A floor robot's hub motor has a fixed 17 mm shaft with two level flats, 14 mm apart and 40 mm long. A block above the shaft holds the upper flat; this part closes the clamp from below. Measured from the shaft's axis at the middle of the flats, the block's underside lies 0.5 mm up and has four M6 threads, 15 mm to each side of the axis and 10 mm each way along it. The turning wheel begins 24 mm outboard, and 40 mm must stay free above the floor, which is 70 mm below the axis. The wheel pushes the shaft up with as much as 360 N, 64 mm outboard, and the motor twists it with up to 12 N m. We need 1,600 a year.

The flats must be squeezed without play, or the motor's reversals will work the shaft loose. So the groove is 6.5 mm deep, which leaves a 1 mm gap to the block, and the screws press on the flat alone. The twist gives 12 N m / 9.6 mm = 1,250 N at the flat's edge, and the wheel's lever adds 360 × 44 / 40 = 400 N. Four M6 screws at 3 kN each hold that easily.

Their own pull is what bends the cap: 6 kN a side on a 12.6 mm lever is 76 N m. Under the groove, 9.5 mm remain over a width of 40 mm, so the stress is 126 MPa, against about 276 for 6061-T6. A 6 mm floor would yield. So would this one if the screws were drawn up with the usual 10 N m: at 8.3 kN each they would bend it to 350 MPa. They get 3.6 N m, which gives the 3 kN.

The cap is a slice sawn from 50 × 40 mm bar, milled to 46 mm, and from both faces to 16 mm. The groove is 17.2 mm wide with a 1 mm lead-in, and the holes are 6.6 mm.

The model, in OpenSCAD:

```openscad
// Axle cap. Its upper face lies on z = 0, which is 0.5 mm below the shaft's axis; y runs along the shaft.

$fn = 96;

SIDES = [-1, 1];  // left, right
SHAFT_D = 17;
SHAFT_FLATS = 14;
BLOCK_Y = [114, 154];
CAP_L = 46;
CAP_T = 16;
CAP_BOLTS = [30, 20];
LEAD_IN = 1;
CLEARANCE = 6.6;  // M6

SEAT_W = SHAFT_D + 0.2;
SEAT_DEPTH = SHAFT_FLATS / 2 - 0.5;  // block and cap stay 1 mm apart, so that they squeeze the flats
BLOCK_W = BLOCK_Y[1] - BLOCK_Y[0];

eps = 0.01;

// The groove for the shaft's flats, with a lead-in on both brinks.
module axle_seat() {
    half = [
        [SEAT_W / 2, SEAT_DEPTH],
        [SEAT_W / 2, LEAD_IN],
        [SEAT_W / 2 + LEAD_IN, 0],
        [SEAT_W / 2, -LEAD_IN],
        [SEAT_W / 2, -SEAT_DEPTH]
    ];
    rotate([90, 0, 0])
        linear_extrude(BLOCK_W + 2 * eps, center = true)
            polygon(concat(half, -half));
}

difference() {
    translate([-CAP_L / 2, -BLOCK_W / 2, -CAP_T])
        cube([CAP_L, BLOCK_W, CAP_T]);

    axle_seat();

    for (u = SIDES, v = SIDES)
        translate([u * CAP_BOLTS[0] / 2, v * CAP_BOLTS[1] / 2, -CAP_T - eps])
            cylinder(d = CLEARANCE, h = CAP_T + 2 * eps);
}
```
